- Seating for eight M3 screw heads, inside the thin steel cup of a strain wave gear.
- The screws stand on a 24 circle, at 22.5° and every 45° from there. Each pulls with about 3000 N; the heads are 5.5 across.
- It lies on the cup's boss, which is 32 outside with a bore of 16. Beyond 32 the cup's floor flexes and must stay free.
- A spigot of 15.96 and two 3 mm pins, at 0° and 180° on the same circle, reach 1.3 through the boss into this part. They locate other parts, not this one.
- Works in grease, turning slowly with the cup.
- Needed: 90 a year.

Eight separate washers would be fiddly at the bottom of a cup, so one ring carries all the heads. A head's bearing face is smaller than its outside, and may be only 5.07 across. So each head presses on about π/4 × (5.07² − 3.4²) = 11.1 mm², and 3000 / 11.1 = 270 MPa. That is too much for soft sheet but fine for C45.

The ring is flat, with plain holes and no fits, so it is laser cut from 1.5 mm sheet. At that thickness the spigot and pins, which stand 1.3 proud, stay 0.2 below its back.

Its outside is 32, the same as the boss, so it never touches the flexing floor. The bore of 16.2 and the pin holes of 3.3 clear what passes through them, since nothing needs to be located here. The screw holes are 3.4. The narrowest bridge, between a pin hole and a screw hole, is 1.3 mm.

The part in build123d (millimetres):

```python
"""Medium boss ring."""

from types import SimpleNamespace
from build123d import *

LEAD = 0.5  # lead-in chamfer
PITCH = {2: 0.4, 2.5: 0.45, 3: 0.5, 4: 0.7, 5: 0.8, 6: 1}
CLEAR = {2: 2.4, 2.5: 2.9, 3: 3.4, 4: 4.5, 5: 5.5, 6: 6.6}
DOWEL = 3
DOWEL_CLEAR = DOWEL + 0.3
JOURNAL = 17
BALL_B = 5
SHAFT_SEAL = (JOURNAL, 23, 3)
ORING_ROOM = 0.8
DISC_T = 3
RING_PILOT = 1.3  # the hub's spigot and pins reach this far into the boss ring
END_PLATE_T = 5.5
REAR_BOSS_H = 3
BRAKE_L = 13
MAGNET_T = 5
MAGNET_SET = 3
SENSOR_H = 0.9
SENSOR_GAP = 0.4
BOARD_T = 1.6
SPACER_L = 7
LINK_BOLTS = 8
HALF_STEP = 180 / LINK_BOLTS


def drive_sizes(**given):
    """One size of drive. z = 0 is the output bearing's front face, and the motor lies below it."""
    s = SimpleNamespace(**given)
    s.overhang = (s.motor_l - s.stack) / 2
    s.boss_t = round(0.084 * s.teeth_d, 1)
    s.z_boss = -s.bearing_b - DISC_T
    s.z_pin = s.z_boss - s.boss_t - RING_PILOT
    s.z_seat = s.z_boss - s.cup_l
    s.relief = (s.z_seat + s.spline_screw - s.spline_w + 4 * PITCH[s.spline_m] + 2.5, -s.bearing_b - 3)  # undercut that lightens a housing
    s.z_case = s.z_seat - s.spline_w
    s.z_seal = s.z_case - ORING_ROOM
    s.z_ball = s.z_seal - SHAFT_SEAL[2]
    s.z_wall = s.z_ball - BALL_B
    s.z_stack = s.z_wall - 1 - s.overhang
    s.z_plate = s.z_stack - s.stack - s.overhang - 1
    s.z_rear = s.z_plate + REAR_BOSS_H
    s.z_brake = s.z_plate - END_PLATE_T
    s.z_hub = s.z_brake - LEAD
    s.z_back = s.z_brake - BRAKE_L
    s.z_board = s.z_back - SPACER_L
    s.z_end = s.z_board + SENSOR_H + SENSOR_GAP
    s.z_magnet = s.z_board - BOARD_T - SENSOR_H - SENSOR_GAP
    s.z_tube = s.z_magnet - MAGNET_T
    s.z_access = s.z_magnet - MAGNET_SET
    s.earth_r = s.case_pcd / 2 - 2
    return s


LARGE = drive_sizes(  # J1 and J2, strain wave size 25
    name="Large", bearing_d=50, bearing_od=80, bearing_b=13, rollers_d=64.3, roller=4.9, cup_room=67,
    spline_d=85, spline_w=10, spline_pcd=75, spline_m=4, spline_screw=16, teeth_d=63.5, cup_l=21.8,
    boss_d=40, boss_bore=20, boss_pcd=30, boss_m=4, boss_screw=50, ring_t=5, oring=64,
    motor_d=70, stack=18, motor_l=28, gap_d=51, rotor_bore=40, rim=2, case_d=96, case_pcd=90, case_screw=55, plug_r=41,
    hub_d=60, hub_h=12, hub_top=24, tube_top=0, seal_od=70, cap_d=106, cap_h=7, cap_pcd=98, cap_bolts=12, cap_m=4, cap_screw=12)
MEDIUM = drive_sizes(  # J3 to J5, strain wave size 20
    name="Medium", bearing_d=40, bearing_od=65, bearing_b=10, rollers_d=52, roller=3.8, cup_room=54,
    spline_d=70, spline_w=7.5, spline_pcd=62, spline_m=3, spline_screw=12, teeth_d=50.8, cup_l=21.3,
    boss_d=32, boss_bore=16, boss_pcd=24, boss_m=3, boss_screw=35, ring_t=1.5, oring=52,
    motor_d=60, stack=10, motor_l=19, gap_d=43, rotor_bore=33, rim=1.8, case_d=81, case_pcd=75, case_screw=45, plug_r=35,
    hub_d=48, hub_h=7.5, hub_top=7.5, tube_top=3.5, seal_od=56, cap_d=82, cap_h=5, cap_pcd=73, cap_bolts=8, cap_m=3, cap_screw=10)


def outline(*corners):
    """Half section as (radius, z), from corners (diameter, z) or (diameter, z, chamfer)."""
    points, out = [Vector(c[0] / 2, c[1]) for c in corners], []
    for k, corner in enumerate(corners):
        here = points[k]
        ends = [here + (points[j % len(points)] - here).normalized() * corner[2] for j in (k - 1, k + 1)] if len(corner) > 2 else [here]
        out += [(round(p.X, 4), round(p.Y, 4)) for p in ends]
    return out


def section(points, plane=Plane.XZ):
    with BuildSketch(plane) as sketch:
        with BuildLine():
            Polyline(*points, close=True)
        make_face()
    return sketch.sketch


def boss_ring_profile(s):
    top, edge, inside = s.z_boss - s.boss_t, [0.3] if s is LARGE else [], s.boss_bore + 0.2
    return outline((inside, top - s.ring_t), (s.boss_d, top - s.ring_t, *edge), (s.boss_d, top, *edge), (inside, top, *edge))


s = MEDIUM
profile = boss_ring_profile(MEDIUM)
hole = CLEAR[MEDIUM.boss_m]
pin_hole = DOWEL_CLEAR

with BuildPart() as part:
    revolve(section(profile), Axis.Z)
    with Locations((0, 0, profile[0][1])):
        with PolarLocations(s.boss_pcd / 2, LINK_BOLTS, HALF_STEP):
            Hole(hole / 2)
        if pin_hole:
            with PolarLocations(s.boss_pcd / 2, 2):
                Hole(pin_hole / 2)

result = part.part
```
